On an indoor robot, a wheel's swing arm is a level steel plate, 3 mm thick and 96 mm wide, that hangs from a pivot above it. This part joins the two. To locate it, the plate has two slots straight under the pivot's axis, each 20.2 mm long fore and aft, centred 22 mm either side of the plate's middle and cut 0.2 mm wider than the part is thick. From the plate's top face, the pivot tube's axis is 80.5 mm up; the tube is of steel, 16 mm in diameter and 47 mm long, and lies fore and aft. It sits inside a frame rail whose underside is 65.5 mm up, with an opening 53 mm long fore and aft and 37.6 mm across. The arm swings 4° down and 5° up. The wheel stands 232 mm outboard and drives fore and aft with 69 N, at its peak 128 N; it can also push sideways with 85 N. The yearly need is 200.

The drive force is the hard case. At 232 mm it twists an upright plate by 128 x 0.232 = 30 N m. The narrowest place is the tongue that enters the rail, 46 mm wide. In 5 mm S355 it sees about 83 MPa of shear at the peak and 45 MPa at the rated force. In 3 mm it would reach about 220 MPa and yield.

The side push bends the foot by 85 x 80.5 = 6.8 N m, only 17 MPa over the full 96 mm.

So the piece is flat and laser cut, with no bends. It keeps the arm's full width up to 64.5 mm, 1 mm under the rail, and then steps in to the tongue, which ends against the tube at 72.5 mm. A 5 mm radius eases that step and still clears the opening. Two tabs, 20 mm wide and 2 mm long, drop into slots in the plate and locate the hanger for welding.

The model, in CadQuery:

```python
"""Hanger. Flat in XY; its foot stands on y = 0."""

import cadquery as cq

RAIL_Z = 195
PLATE_W = 96
PLATE_HIGH = 114.5
HANGER_SHOULDER, HANGER_R, TONGUE_W = 179, 6, 46
HANGER_T = 5
TAB_W = 20
TAB_Y = 22
TAB_L = 2
KNUCKLE_D = 16

shoulder_y = HANGER_SHOULDER - PLATE_HIGH
tongue_y = RAIL_Z - KNUCKLE_D / 2 - PLATE_HIGH

plate = (
    cq.Workplane("XY")
    .box(PLATE_W, shoulder_y, HANGER_T, centered=(True, False, True))
    .edges("|Z and >Y")
    .fillet(HANGER_R)
)
tongue = cq.Workplane("XY").box(TONGUE_W, tongue_y, HANGER_T, centered=(True, False, True))
tabs = (
    cq.Workplane("XY")
    .pushPoints([(-TAB_Y, -TAB_L), (TAB_Y, -TAB_L)])
    .box(TAB_W, TAB_L, HANGER_T, centered=(True, False, True))
)

# inner corners where the tongue leaves the shoulders
corners = cq.selectors.BoxSelector(
    (-TONGUE_W / 2 - 1, shoulder_y - 1, -HANGER_T),
    (TONGUE_W / 2 + 1, shoulder_y + 1, HANGER_T),
)

hanger = plate.union(tongue).edges("|Z").edges(corners).fillet(HANGER_T).union(tabs)

result = hanger
```
